When a pool cleaner's silicone valve snaps shut, 0.7 bar tries to drag its neck through the rigid 38 mm throat that holds it, a force of 79 N. This insert must prevent that while letting water and 7 mm debris into the valve. From the neck's lower face, a socket of 30.6 mm bore runs 20 mm up, with a groove for a 0.6 mm barb 16 mm in; the passage beyond starts at 27 mm. The neck ends in a soft 48 mm flange, backed by a 46 mm nose round the throat. Below, clips leave a free space 63 mm across. The owner fits it by hand, and 60,000 are used a year.

A flanged sleeve does both jobs. The sleeve is 31 mm outside, 0.2 mm a side larger than the socket, and backs the silicone so that the neck can't fold inward. Its 27 mm bore leaves a 2 mm wall and far more than 7 mm for debris.

The flange is 47 mm across, so it can't follow the neck through a 38 mm throat. It presses the soft flange on the nose instead. If it took all 79 N, with a lever of 5.8 mm from sleeve to nose, its 2 mm thickness would see about 7 MPa, low for acetal. Acetal is also stiff and smooth enough to push into silicone by hand.

The barb holds it in the socket between beats, and the entry flares to 30 mm. It is injection moulded between two halves that form the barb, with one core for the bore.

The part in CadQuery (millimetres):

```python
"""Inlet ring."""

import cadquery as cq

INLET_D = 48
BUSH_D, BUSH_BORE, BUSH_L, BUSH_FLANGE_T, BUSH_BARB = 31, 27, 20, 2, 0.6  # the inlet ring holds the neck open, so that the hammer can't draw it through the throat


def bush_skin():
    r = BUSH_D / 2
    return [(r, 0), (r, BUSH_L - 4), (r + BUSH_BARB, BUSH_L - 3.9), (r - 0.6, BUSH_L)]


def bush_bore():
    return [(BUSH_BORE / 2 + 1.5, -BUSH_FLANGE_T), (BUSH_BORE / 2 + 0.2, 0), (BUSH_BORE / 2, BUSH_L)]


rim = INLET_D / 2 - 0.5
ring = (
    cq.Workplane("XZ")
    .polyline([(rim, -BUSH_FLANGE_T), (rim, -0.2), *bush_skin(), *reversed(bush_bore())])
    .close()
    .revolve(360, (0, 0, 0), (0, 1, 0))
)

result = ring
```
